A moulded nylon impeller has to sit on a plain steel motor shaft at 22,000 rpm, and I don't trust nylon on a smooth shaft, so we want a piece between them. The shaft is 3.17 mm thick. Measured from its free end toward the motor, the impeller's boss runs from 1.0 to 8.5 mm, with a bore of 5.94 mm and an outside of 9 mm at the end nearest the inlet. The motor's own boss begins at 10.5 mm. Torque is 17 mN m, 20 at most, and the suction pulls the impeller toward the shaft's free end. The air is damp and the motor gets hot. The wheel is balanced afterwards, so it must run true. Quantity: 50,000 a year.

Warm nylon creeps and would lose its grip on a smooth shaft. A metal sleeve moves the nylon joint from 3.17 out to 6 mm, where 20 mN m is under 7 N at the surface, and a knurl there bites into the bore. A smooth outside would hold the nylon by a press of 0.06 mm alone, which creep eases. So the knurl is straight, of 0.5 mm pitch, and rolled up from the 6 mm outside to 6.2 mm over its 39 crests, which bite 0.13 mm deep. It stops 1 mm short of the flange, and 1 mm of smooth outside ahead of it leads the hub straight into the bore.

On the shaft the grip is a press fit: the bore is 3.158 mm, 0.012 under the shaft, over 7.5 of the hub's 7.8 mm; the rest is the lead-in. A flange, 7.6 mm across and 1 mm thick, sits at the free end and stops the impeller from being drawn off toward the inlet. Its face ends level with the shaft, so the press ram meets the shaft's end and stops at the right depth.

Turned from 303 stainless, which cuts well and stands damp air. Bore, outside and knurl come from one chucking, and so run true to each other.

The model, in build123d:

```python
"""Impeller hub. Its knurl drives the impeller, and its flange takes the pull toward the inlet. The press stops when the ram on the flange meets the shaft's end. That end lies at z = 43, and +z points to the motor."""

import math
from build123d import *

DRAFT = 0.6
MOTOR_SHAFT_D = 3.17
SHAFT_BORE = MOTOR_SHAFT_D - 0.012  # press seat on the motor's shaft
ROOF_Z = 58
BLADE_Z = (44.5, 49.4)
BACK_T = 1.4
FAN_SHAFT_L = 15
HUB_D, HUB_FLANGE_D = 6, 7.6
KNURL_D, KNURL_CRESTS, KNURL_DEPTH = 6.2, 39, 0.22  # straight, 0.5 pitch, rolled up from the hub's outside
BASE = (Align.CENTER, Align.CENTER, Align.MIN)


def slope(height, draft=DRAFT):
    """How far a drafted wall leans over that height."""
    return height * math.tan(math.radians(draft))


def posts(places, r, z0, z1, mode=Mode.ADD, draft=DRAFT):
    """Round posts or holes of radius r at z0, narrowing toward z1."""
    ends = (r, r - slope(abs(z1 - z0), draft))[:: 1 if z1 > z0 else -1]
    with Locations(*[(x, y, min(z0, z1)) for x, y in places]):
        if draft:
            Cone(*ends, abs(z1 - z0), align=BASE, mode=mode)
        else:
            Cylinder(r, abs(z1 - z0), align=BASE, mode=mode)


def holes(places, d, z0, z1, lead_in=0.0):
    """Straight holes from z0 to z1, with a chamfer at their mouth, z0."""
    posts(places, d / 2, z0, z1, Mode.SUBTRACT, 0)
    if lead_in:
        posts(places, d / 2 + lead_in, z0, z0 + math.copysign(lead_in, z1 - z0), Mode.SUBTRACT, 45)


def profile(points):
    """An upright section through (radius, height) points; a third number rounds that corner."""
    with BuildSketch() as section:
        Polygon(*[p[:2] for p in points], align=None)
        for r, z, radius in (p for p in points if len(p) == 3):
            fillet(section.vertices().sort_by_distance((r, z, 0))[0], radius)
    return Plane.XZ * section.face()


def turned(points, mode=Mode.ADD):
    revolve(profile(points), Axis.Z, mode=mode)


HUB_Z = (ROOF_Z - FAN_SHAFT_L, ROOF_Z - FAN_SHAFT_L + 1, BLADE_Z[1] + BACK_T)  # underside, shoulder, top
KNURL_Z = (HUB_Z[1] + 1, HUB_Z[2] - 1.4)
HUB_PROFILE = [(HUB_D / 2 - 0.4, HUB_Z[2]), (HUB_D / 2, HUB_Z[2] - 0.4), (HUB_D / 2, KNURL_Z[1] - 0.1), (KNURL_D / 2, KNURL_Z[1] - 0.3), (KNURL_D / 2, KNURL_Z[0] + 0.3),
               (HUB_D / 2, KNURL_Z[0] + 0.1), (HUB_D / 2, HUB_Z[1]), (HUB_FLANGE_D / 2, HUB_Z[1]), (HUB_FLANGE_D / 2, HUB_Z[0])]

with BuildPart() as hub:
    turned([(0, HUB_Z[2]), *HUB_PROFILE, (0, HUB_Z[0])])
    # Grooves of 90 degrees between the knurl's crests
    reach = KNURL_DEPTH + 0.02
    with BuildSketch(Plane.XY.offset(KNURL_Z[0])):
        with PolarLocations(KNURL_D / 2 - KNURL_DEPTH, KNURL_CRESTS):
            Polygon((0, 0), (reach, -reach), (reach, reach), align=None)
    extrude(amount=KNURL_Z[1] - KNURL_Z[0], mode=Mode.SUBTRACT)
    holes([(0, 0)], SHAFT_BORE, HUB_Z[2], HUB_Z[0], 0.3)

result = hub.part
```
